On a floor rail for robot carriages, this pad lies on a 180 mm square steel tube, 2,800 mm long, and gives a guide rail and a gear rack a true seat. It covers the tube's first 1,680 mm; another pad covers the rest. Measured outward from the tube's inner side, the guide rail is 34 mm wide with its axis at 110 mm, and the rack's back is at 34 mm with its screws at 23 mm. Both sit 16 mm above the tube and must be located sideways. From the tube's end, guide screws (M8) come every 80 mm from 40, and rack screws (M8) every 140 mm from 70. The guide rail's blocks pass 7.5 mm above its seat. A sheet cover hangs on the outer edge, at 175 mm, by M6 screws 8 mm above the tube, every 280 mm from 140. The tube may bow 3 mm in welding. A 1,150 kg carriage passes with 8 kN of thrust. 960 are needed a year.

The tube's bow is the problem, so the pad has to be finished after it is welded on. I saw it from 180 × 25 mm S355 flat and mill the seats down to 16 mm; the 9 mm of stock covers the 3 mm bow and leaves 6 mm for the shoulders.

Two seats are cut, and a land 59 mm wide stays between them. Its two sides are the shoulders: the guide rail is pushed against one and the rack's back against the other, so both run parallel from one milling set-up. The guide's seat is 40 mm wide for a 34 mm rail, which leaves room to push it home.

The shoulders also come out of the stock. A 20 mm flat has 4 mm of it, and where the tube's bow takes 3 mm, only 4 − 3 = 1 mm would stand, about as much as the bevel on a rail's lower edge. So the flat is 25 mm thick, and the land and the strip outside the guide's seat are milled to 6 mm above the seats in the same set-up. The bow leaves 25 − 3 − 16 = 6 mm for that everywhere, and the guide blocks clear it by 1.5 mm.

The M8 holes are tapped right through the 16 mm. Six M6 threads, 12 mm deep, enter the outer edge for the cover, 8 mm above the tube. Six 6.6 mm holes through the land are for tooling.

CAD program (CadQuery, mm):

```python
"""Guide pad. x runs along the tube from the middle of its 2,800 mm; y points outward, from 85 mm outside the tube's inner side; z = 0 is the tube's top.
PAD_X, GUIDE_X, RACK_TIP and RACK_SCREW_X count from the track's middle, which lies 330 mm inward of the tube's inner side."""

import cadquery as cq

PITCH = {3: 0.5, 4: 0.7, 5: 0.8, 6: 1, 8: 1.25, 10: 1.5, 12: 1.75, 16: 2}  # ISO metric coarse
TOOLING = 6.6
SECTION = 2800
PAD_W, PAD_T, PAD_X, GUIDE_SEAT = 180, 16, 415, 40  # the land that is left between rack and rail is the shoulder of both
PAD_LAND = 6  # height of the land and the outer strip over the seats; the guide blocks pass at 7.5
PADS = {"Guide pad": (0, 1680), "Short guide pad": (1680, SECTION)}  # from and to along the tube
GUIDE_X = 440
GUIDE_W = 34
GUIDE_PITCH = 80
RACK = 29
RACK_TIP = 335
RACK_SCREW_X = 353
RACK_SCREWS = 140
COVER_SCREWS = 280


def row(pitch, length):
    """Places at this pitch, centred on a length."""
    count = round(length / pitch)
    return [(k - (count - 1) / 2) * pitch for k in range(count)]


def tap_drill(d):
    return round(d - PITCH[d] + 0.01, 1)


def blind_tap(d, depth, origin):
    """A blind tapped hole with its drill point, going in along -y."""
    r, core, end = d / 2, tap_drill(d) / 2, -depth - 2 * PITCH[d]
    return (
        cq.Workplane("XY", origin=origin)
        .polyline([(0, 0), (r, 0), (r, -depth), (core, -depth), (core, end), (0, end - 0.36 * core)])
        .close()
        .revolve(360, (0, 0), (0, 1))
    )


PAD_SHOULDERS = RACK_TIP + RACK - PAD_X, GUIDE_X - GUIDE_W / 2 - PAD_X


def pad_ends(name):
    return [x - SECTION / 2 for x in PADS[name]]


name = "Guide pad"
ends = pad_ends(name)
top = PAD_T + PAD_LAND


def holes(pitch, y):
    return [(x, y) for x in row(pitch, SECTION) if ends[0] < x < ends[1]]


# the section with the two seats, the land between them and the outer strip
pad = (
    cq.Workplane("YZ", origin=(ends[0], 0, 0))
    .polyline([
        (-PAD_W / 2, 0),
        (PAD_W / 2, 0),
        (PAD_W / 2, top),
        (PAD_SHOULDERS[1] + GUIDE_SEAT, top),
        (PAD_SHOULDERS[1] + GUIDE_SEAT, PAD_T),
        (PAD_SHOULDERS[1], PAD_T),
        (PAD_SHOULDERS[1], top),
        (PAD_SHOULDERS[0], top),
        (PAD_SHOULDERS[0], PAD_T),
        (-PAD_W / 2, PAD_T),
    ])
    .close()
    .extrude(ends[1] - ends[0])
)

# tooling holes in the land, then the guide's and the rack's screws
pad = (
    pad.copyWorkplane(cq.Workplane("XY", origin=(0, 0, top)))
    .pushPoints(holes(2 * RACK_SCREWS, sum(PAD_SHOULDERS) / 2))
    .hole(TOOLING)
)
pad = (
    pad.copyWorkplane(cq.Workplane("XY", origin=(0, 0, top)))
    .pushPoints(holes(GUIDE_PITCH, GUIDE_X - PAD_X) + holes(RACK_SCREWS, RACK_SCREW_X - PAD_X))
    .hole(8)
)

# cover screws in the outer edge
for x, _ in holes(COVER_SCREWS, 0):
    pad = pad.cut(blind_tap(6, 12, (x, PAD_W / 2, PAD_T / 2)))

result = pad
```
